Design the anticlockwise propeller, seen from above, for a 15 inch quadcopter: up to 60 N of thrust at 8,500 rpm from 1.4 N m, and 28 N in steady hover. It sits on a flat motor face 24 mm across and is centred by a plain 8 mm shaft, which stands 25 mm above that face, its last 13 mm threaded M8 for a 1.6 mm washer and a lock nut about 9 mm high. The motor's 62 mm rim lies 7.5 mm below the face and the nearest rotor axis is 480 mm away. Each aircraft carries two of this hand, so 1,200 a year.

Three blades reach 190.5 mm, which leaves 99 mm to the next disc, with 7 inches of pitch over the outer half. They are 33.5 mm wide at a third of the radius, where there is room for area, and taper to 7 mm at the tip. Outside the root, thickness falls from 7 to 1.3 mm.

Glass-filled nylon, moulded, repeats this twisted shape at 1,200 a year. The hub is 24 mm wide and 13 high, which leaves thread for washer and nut. It is cored from below to 2.4 mm walls with a rib toward each blade, so that it cools evenly. The bore is reamed to 8.03 mm, because a moulded hole would not centre well enough.

The root is the weak spot. Each blade's 20 N bends it by about 2.6 N m, which would be about 95 MPa on a rounded section of some 14 x 4.4 mm. Spin would add 19 MPa. Together that is 114 MPa, and damp nylon of this kind breaks at about 110. Such a root would have no reserve but the spin's pull, which straightens the blade and eases the bending. So the blade is about 7 mm thick at 15 mm radius and thins to 3.9 mm at 50 mm. Over the last 2 mm before the hub it swells to about 9 mm, on a slope of 30 degrees, so that its faces don't meet the hub square.

At 15 mm radius, on 16 x 7 mm, bending gives 33 MPa and spin 11. At 50 mm, on 32 x 3.9 mm, they give 39 and 8, together 47. At the hub, on 12 x 9 mm, they give 27 and 11. A corner remains there, opened to about 120 degrees over the middle of the blade and still square at its two edges, where bending is slight. Even if the corner doubles those 38 MPa, the 76 stay under 110. Both that and the 47 MPa at 50 mm are still high for nylon and need a spin and thrust test. So thick a root also cools slowly, so the first mouldings are cut open there to look for voids.

CAD program (build123d, mm):

```python
"""Propeller CCW."""

from functools import cache
from math import cos, radians, sin, tan
from build123d import *

PROP_R, HUB_D, HUB_H, HUB_BORE, HUB_WALL, BLADES, BLADE_Z = 190.5, 24, 13, 8.03, 2.4, 3, 5.5    # the bore is reamed, and centres on the shaft's plain part
# radius, width, its middle toward the leading edge, rise, thickness
BLADE_ROWS = [(9.5, 13, 0, 4, 7.6), (20, 19, 0.5, 7, 6.4), (35, 27, 1.5, 10.5, 5), (50, 32, 2, 12.5, 3.9), (66, 33.5, 2, 12.5, 3.6), (86, 32, 1.5, 10.5, 3.2),
              (110, 28.5, 1, 7.5, 2.8), (135, 23.5, 0.5, 5, 2.4), (160, 17.5, 0, 3, 2), (178, 12.5, 0, 2, 1.6), (186, 10.4, 0, 1.5, 1.5), (PROP_R, 7, 0, 1, 1.3)]
ROOT_ROWS = [(10, 12, 0, 3.7, 11.4), (14.5, 13, 0.2, 4.5, 6.2)]     # the swell at the root, from inside the hub to inside the blade
CAMBER = 0.035
DIMPLE_R, DIMPLE_D, DIMPLE_Z = 17, 4, 8.3
UP = (Align.CENTER, Align.CENTER, Align.MIN)


def camber_point(row, u, side):
    """On the blade's middle line; u runs from -1 at the trailing edge to 1 at the leading edge."""
    r, width, middle, rise, _ = row
    return Vector(r, side * (middle + u * width / 2), BLADE_Z + u * rise / 2 + CAMBER * width * (0.6 - u * u))


def blade_section(row, side):
    points = []
    for a in range(100, 460, 20):
        u, v = cos(radians(a)), sin(radians(a))
        depth = row[4] / 2 * abs(v) ** 0.75 * (1 + 0.3 * u) / 1.05
        points.append(camber_point(row, u, side) + Vector(0, 0, depth if v > 0 else -depth))
    return Wire([Edge.make_spline(points, periodic=True, parameters=list(range(len(points) + 1)))])


@cache
def make_propeller(side=1):
    """side 1 turns anticlockwise seen from above."""
    hub, lean = HUB_D / 2, HUB_H * tan(radians(1))
    blade, root = (Solid.make_loft([blade_section(row, side) for row in rows]) for rows in (BLADE_ROWS, ROOT_ROWS))
    with BuildPart() as part:
        Cone(hub, hub - lean, HUB_H, align=UP)
        fillet(part.edges().group_by(Axis.Z)[-1], 1)
        with PolarLocations(0, BLADES):
            add(blade)
            add(root)
        with BuildSketch() as cores:    # the hub is cored out from below
            Circle(hub - HUB_WALL)
            Circle(HUB_BORE / 2 + HUB_WALL, mode=Mode.SUBTRACT)
            with PolarLocations(0, BLADES):
                Rectangle(HUB_D, HUB_WALL, align=(Align.MIN, Align.CENTER), mode=Mode.SUBTRACT)
        extrude(amount=HUB_H - HUB_WALL, taper=1, mode=Mode.SUBTRACT)
        Cylinder(HUB_BORE / 2, HUB_H, align=UP, mode=Mode.SUBTRACT)
        with Locations((0, 0, DIMPLE_Z)):
            with PolarLocations(DIMPLE_R, BLADES):
                Cone(DIMPLE_D / 2, DIMPLE_D / 2 + 1, 4, align=UP, mode=Mode.SUBTRACT)
    return part.part


result = make_propeller(1)
```
